Polyethylene hulls grow and shrink more than the aluminium frame that joins them: 2.6 mm fore and aft, either way, at the rear tube of this survey boat. There an M8 hand knob with a 22 mm base clamps the tube down on a pad of 38 x 51 mm, with about 2 kN. The tube is 50.8 mm wide and 19.05 mm high, with a round-ended opening of 14 x 22 mm through both walls, long side fore and aft. These pieces line that opening, one from above and one from below, and must let the stud creep along without wear or play sideways. Expect sun and salt water; 80 are needed a year.

The joint must stay clamped and yet slide, so I want a slippery material that takes up little water. Acetal does both, and nylon would swell in the opening. It must be black, UV-stabilised stock, as sun makes plain acetal chalk and crack.

Each bush has a slot of 8.4 x 15.6 mm. The M8 stud has 0.2 mm to each side and can move 3.8 mm each way, against the 2.6 mm asked. The body is 0.08 mm larger than the opening, so it presses in. It is 9.4 mm deep; two make 18.8 mm in a tube of 19.05 mm, so they almost meet, and support each other before a hard-turned knob can crush the tube.

The flange is 24 x 32 x 4.5 mm. It covers the opening, carries the knob's 22 mm base and keeps coated metal off coated metal. The base bears on about 265 mm² round the slot, so 2 kN is about 7.5 MPa, which acetal stands. At 80 a year I mill it from block, since a mould would not pay.

CAD program (CadQuery, mm):

```python
"""Slide bush. Two are pressed into each slot of the rear tube, 0.25 apart, so that they meet before it is crushed. The knob and the pad clamp their flanges, and creep along them as the hull grows."""

import cadquery as cq

SLIDE_SLOT, SLIDE_BODY, SLIDE_FLANGE, SLIDE_GRIP = (8.4, 15.6), (14, 22, 9.4), (24, 32, 4.5), 0.08


def oblong(w, l, z0, z1):
    """Round at both ends, and long along y."""
    return cq.Workplane("XY").workplane(offset=z0).slot2D(l, w, 90).extrude(z1 - z0)


(w, l, depth), (flange_w, flange_l, flange) = SLIDE_BODY, SLIDE_FLANGE

result = (
    cq.Workplane("XY")
    .rect(flange_w, flange_l)
    .extrude(-flange)
    .edges("|Z")
    .fillet(4)
    .union(oblong(w + SLIDE_GRIP, l + SLIDE_GRIP, 0, depth))
    .cut(oblong(*SLIDE_SLOT, -flange, depth))
)
```
